Between a small gearmotor and the 5 mm plywood wheel on its plastic shaft, something must keep the wheel at its distance and pass on the pull of a hand-tightened 2.2 mm hub screw. The shaft is 5.4 mm round up to a shoulder. Beyond that it has two flats, 3.7 mm apart. The wheel's inner face belongs 3.4 mm outside the shoulder. The gearbox's face lies 0.6 mm behind the shoulder, with a moulded pip 4 mm across and 1.8 mm high, 11 mm from the shaft's axis. The part turns with the wheel, indoors and dry; 120 are needed a year.

Without a stop, the hub screw would draw the wheel along the flats towards the gearbox. A disc 3.4 mm thick fills the distance to the shoulder exactly, so the screw clamps wheel, disc and shaft into one stack.

The bore copies the shaft's flats with 0.2 mm of play. A plain round hole would slip over the shoulder; the flats leave two small segments, about 3.9 mm² together, for the shoulder to bear on. That is little, so the screw should only be tightened by hand.

At 10 mm across, the disc gives the plywood a broad seat around its bore and still passes the gearbox's pip by 4 mm. It stays 0.6 mm off the gearbox face and does not rub.

I print it solid in PETG, flat on one face, so the clamping force presses the layers together.

The part in FreeCAD (millimetres):

```python
"""Wheel spacer. Carries the hub screw's pull from the wheel to the end of the shaft's flats."""

import FreeCAD as App
import Part
from FreeCAD import Vector

running_play = 0.2
wheel_seat = 36  # centre line to the wheels' inner faces
spacer_d = 10  # behind each rear wheel
gearbox_y = 22.6
shaft_d, shaft_flats, shaft_length, flats_length = 5.4, 3.7, 36, 8
shaft_shoulder = shaft_length / 2 - flats_length


def flatted(d, flats, length):
    """A cylinder with two flats square to x."""
    cylinder = Part.makeCylinder(d / 2, length)
    return cylinder.common(Part.makeBox(flats, 2 * d, length, Vector(-flats / 2, -d, 0)))


thickness = wheel_seat - gearbox_y - shaft_shoulder
spacer = Part.makeCylinder(spacer_d / 2, thickness)
spacer = spacer.cut(flatted(shaft_d + running_play, shaft_flats + running_play, thickness))  # TT gearmotor shaft

result = spacer
Part.show(result)
```
